A servo's output disc, 32 mm across, carries a pair of parallel plates, and this piece ties the upper plate to the disc. The datum is the point where the servo axis meets the disc's face. The plate's top face lies 16.6 mm above it, and the disc's face leans 8° from square to the plate, its top towards the plate's far end. M3 screws enter the disc 9.5 mm above the axis and 5 mm to either side, between two ribs 18.2 mm apart. The plate's M3 holes are 18 mm out from the datum, also ±5 mm.

Expect the plate to sit a few tenths of a millimetre off its height. The servo's centre screw, with a 6.9 mm head, must stay free. Each robot has two such joints; in one of them a post between the plates, 28 mm out from the datum, stands in front of one of the two disc screws. A hand on the robot pushes the plate towards the disc with about 50 N; lifting pulls with about 11 N. Yearly need: 10,000.

The two faces meet at 98°, so this is an angle bracket of 1.5 mm DC01 steel: pierced and bent in a progressive die, then nickel-plated. At 18 mm wide it fits between the disc's ribs with 0.1 mm each side, and they keep it from twisting.

The leg's two holes are 4 mm for M3 screws. That gives 0.5 mm each way, which absorbs the plate's height error, and a 6.9 mm head still covers the hole. The leg ends 5.5 mm from the axis, 2 mm clear of the centre screw's head.

The foot lies on the plate and reaches 4 mm past the holes at 18 mm, which are 3.3 mm. It also has a middle hole and a second row.

The 50 N push presses the leg on the disc, which backs it almost to the bend. The 11 N pull bends it with 11 x 8.8 = 97 N mm at the line of the holes, where (18 - 2 x 4) x 1.5² / 6 = 3.75 mm³ is left: only 26 MPa. On one of the two yokes a post stands in front of one hole, so a single screw takes the pull; if only half the width then works, less its hole, it sees 52 MPa.

The model, in CadQuery:

```python
"""Upper yoke, drawn upside down: z points down as fitted. The origin is the outer corner, 18.1 mm above the servo axis at the disc's face and 2.5 mm towards the plate's far end."""

import cadquery as cq
from math import cos, radians, sin, tan

PLATE = 1.6  # FR4 laminate
HOLE = 3.3  # clearance for M3
BOX_POST = 30
SHEET, BEND_R = 1.5, 1  # the tips have the bend's radius
YOKE_W = 18
WEDGE = 8  # degrees by which the disc's face leans from square to the plate
LUG_Y = (-5, 5)
HORN_HOLES = [(x, y) for x in (-9.5, 9.5) for y in (-5, 5)]
YOKE_SLACK_HOLE = 4  # in the upper yoke's leg: it takes up the scatter of plates, posts and bends
GAP = BOX_POST / 2  # inner faces of the two plates
FIRST_ROW = 18
YOKE_Z = GAP + PLATE + SHEET
YOKE_SHIFT = YOKE_Z * tan(radians(WEDGE))
YOKE_REACH = YOKE_Z / cos(radians(WEDGE))


def bend_start(angle, sheet, radius):
    return (radius + sheet) / tan(radians(angle / 2))


def leg_plane(angle):
    return cq.Plane((0, 0, 0), (cos(radians(angle)), 0, sin(radians(angle))), (sin(radians(angle)), 0, -cos(radians(angle))))


def bracket(angle, width, hole, foot, foot_holes, leg, leg_holes, sheet=SHEET, radius=BEND_R, leg_hole=None):
    """The outer corner is the y axis; the foot lies along +x on z = 0, and the leg stands at the inner angle to it."""
    start = bend_start(angle, sheet, radius)
    part = (
        cq.Workplane("YZ", origin=(start, 0, 0))
        .moveTo(0, sheet / 2)
        .rect(width, sheet)
        .revolve(180 - angle, (0, radius + sheet), (1, radius + sheet))
    )
    for plane, length, holes, d in ((cq.Plane.XY(), foot, foot_holes, hole), (leg_plane(angle), leg, leg_holes, leg_hole or hole)):
        flange = (
            cq.Sketch()
            .push([((start + length) / 2, 0)])
            .rect(length - start, width)
            .reset()
            .vertices(">X")
            .fillet(radius)
            .reset()
            .push(holes)
            .circle(d / 2, mode="s")
            .reset()
        )
        part = part.union(cq.Workplane(plane).placeSketch(flange).extrude(sheet))
    return part


def row(places, across=(0,)):
    return [(x, y) for x in places for y in across]


YOKE_LEG = YOKE_REACH - HORN_HOLES[-1][0] + 4
YOKE_LEG_HOLES = row([YOKE_REACH - HORN_HOLES[-1][0]], LUG_Y)
UPPER_YOKE = (90 + WEDGE, YOKE_W, HOLE, FIRST_ROW - YOKE_SHIFT + 4, row([FIRST_ROW - YOKE_SHIFT - 8, FIRST_ROW - YOKE_SHIFT], (-5, 0, 5)), YOKE_LEG, YOKE_LEG_HOLES, SHEET, BEND_R, YOKE_SLACK_HOLE)

result = bracket(*UPPER_YOKE)
```
